- Lifts a quarter of a 46 g indoor quadcopter; turns anticlockwise, seen from above.
- Full throttle: 29,000 rpm and 19 g of lift, from a motor rated at 0.9 mN m.
- Datum: top face of the motor can, on the shaft axis.
- Shaft: plain steel, 1.0 mm, ending 4.5 mm up. A 2.5 mm nose round it is 0.5 high.
- Motor cover: top at 1.3 mm, 9 mm across, with a 4 mm hole.
- Surrounding guard: nearest inner face 29.5 mm from the axis, and about 5 mm of it must stay free. The guard spans heights 1.0 to 5.5, and the blades must turn within that. On one side its strut rises from height -0.6, at 24.4 mm from the axis, to 5.0 at 30.5 mm.
- An owner pushes on a spare by hand, without glue or tools.
- It hits furniture and must not splinter.
- 200,000 a year.

The guard's face at 29.5 mm less the 5 mm gap sets the radius: 24.5 mm. PP bends where a brittle plastic would splinter, and moulding gives the twisted blades in one shot.

I use two blades of 20 mm pitch, widest at 7.8 mm, with the angle capped at 30 degrees near the hub. They are 0.9 mm thick out to a radius of 20 mm, then thin to 0.55 at the tip. I estimate 0.74 mN m at full speed, inside the motor's rating.

Spin loads the root most. A blade of about 0.1 g centred at 12.5 mm pulls 0.0001 x 0.0125 x 3037² = 12 N; over some 2 mm² at the hub that is 6 MPa, low for PP.

The hub is 3.2 mm across, so its foot dips into the cover's 4 mm hole. The bore is 1.1 mm and 3.6 mm deep, with three beads on a 0.8 mm circle that crush onto the shaft. A conical mouth guides it on.

The model, in CadQuery:

```python
"""Propeller A. Turns anticlockwise."""

import math
import cadquery as cq

DRAFT = 1.0
PLAY = 0.1
CRUSH, BEAD_D = 0.1, 0.5  # a crush bead stands this far into the steel that it grips, and is flattened by it
BLADE_Z = 40.7
MOTOR_L = 16.5
SHAFT_D = 1
SHAFT_OUT = 4.5
MOTOR_Z = 21
MOTOR_TOP_Z = MOTOR_Z + MOTOR_L
BLADE = [(1, 2.2), (3.5, 3.8), (6.5, 5.7), (10, 7.1), (13.5, 7.8), (17, 7.6), (20, 6.7), (22.2, 5.3), (23.6, 3.7), (24.3, 2.2), (24.5, 1.2)]
BLADE_PITCH, BLADE_STEEPEST = 20, 30  # advance a turn, and the limit of the blade angle at the root
BLADE_T, TIP_T, BLADE_EDGE, BLADE_CAMBER = 0.9, 0.55, 0.3, 0.04  # thickness of blade, tip and trailing edge
TAPER_R = 20  # inside this the blade is no thinner, so that it fills
AEROFOIL = [(0.03, 0.6), (0.12, 0.92), (0.3, 1), (0.6, 0.97), (0.82, 0.72), (1, 0)]  # share of the chord from the nose, share of the thickness
HUB_D, HUB_BELOW, HUB_ABOVE, HUB_BORE = 3.2, 2.3, 2, SHAFT_D + PLAY


def lean(height, angle=DRAFT):
    return height * math.tan(math.radians(angle))


def blade_slope(r):
    return min(BLADE_PITCH / (2 * math.pi * r), lean(1, BLADE_STEEPEST))


def blade_thickness(r):
    """Even to TAPER_R, then thinning to the tip."""
    return BLADE_T + (TIP_T - BLADE_T) * (max(r - TAPER_R, 0) / (BLADE[-1][0] - TAPER_R)) ** 2


def blade_skin(r, width, side):
    """Points of one face of the aerofoil, from the nose to the trailing edge; side is 1 above and -1 below."""
    points = [(width / 2, blade_slope(r) * width / 2)]
    for share, fullness in AEROFOIL:
        y, edge = width * (0.5 - share), BLADE_EDGE * share
        middle = blade_slope(r) * y + 4 * BLADE_CAMBER * width * share * (1 - share)
        points.append((y, middle + side * (edge + (blade_thickness(r) - edge) * fullness) / 2))
    return points


def bare_propeller():
    """Turns anticlockwise, seen from above. The origin lies on the axis, in the plane of the blades."""
    sections = []
    for r, width in BLADE:
        above = [cq.Vector(r, y, z) for y, z in blade_skin(r, width, 1)]
        below = [cq.Vector(r, y, z) for y, z in blade_skin(r, width, -1)]
        edges = []
        for way, points in ((1, above), (-1, below)):
            nose = cq.Vector(0, 0, way * blade_thickness(r) / 4)
            tail = points[-1] - points[-2]
            edges.append(cq.Edge.makeSpline(points, tangents=[nose, tail], parameters=list(range(len(points))), scale=False))
        edges.append(cq.Edge.makeLine(above[-1], below[-1]))
        # clean joins the two skins into one smooth curve round the nose
        section = cq.Face.makeFromWires(cq.Wire.combine(edges)[0]).clean()
        sections.append(section.outerWire())
    blade = cq.Workplane(obj=cq.Solid.makeLoft(sections))

    floor_z = MOTOR_TOP_Z + SHAFT_OUT - BLADE_Z
    hub = (
        cq.Workplane("XZ")
        .polyline([
            (0, -HUB_BELOW),
            (HUB_D / 2 - lean(HUB_BELOW), -HUB_BELOW),
            (HUB_D / 2, 0),
            (HUB_D / 2 - lean(HUB_ABOVE), HUB_ABOVE),
            (0, HUB_ABOVE),
        ])
        .close()
        .revolve(360, (0, 0), (0, 1))
        .faces(">Z").edges().fillet(0.5)
    )

    # three crush beads grip the 1 mm motor shaft
    beads = (
        cq.Workplane("XY", origin=(0, 0, -HUB_BELOW))
        .polarArray(SHAFT_D / 2 - CRUSH + BEAD_D / 2, 0, 360, 3)
        .circle(BEAD_D / 2)
        .extrude(HUB_BELOW + floor_z)
    )
    bore = (
        cq.Workplane("XY", origin=(0, 0, -HUB_BELOW))
        .circle(HUB_BORE / 2)
        .extrude(HUB_BELOW + floor_z)
        .cut(beads)
    )
    mouth = cq.Solid.makeCone(HUB_BORE / 2 + 0.2, HUB_BORE / 4, 0.6, pnt=cq.Vector(0, 0, -HUB_BELOW))

    return (
        hub.union(blade)
        .union(blade.rotate((0, 0, 0), (0, 0, 1), 180))
        .cut(bore)
        .cut(cq.Workplane(obj=mouth))
    )


result = bare_propeller()
```
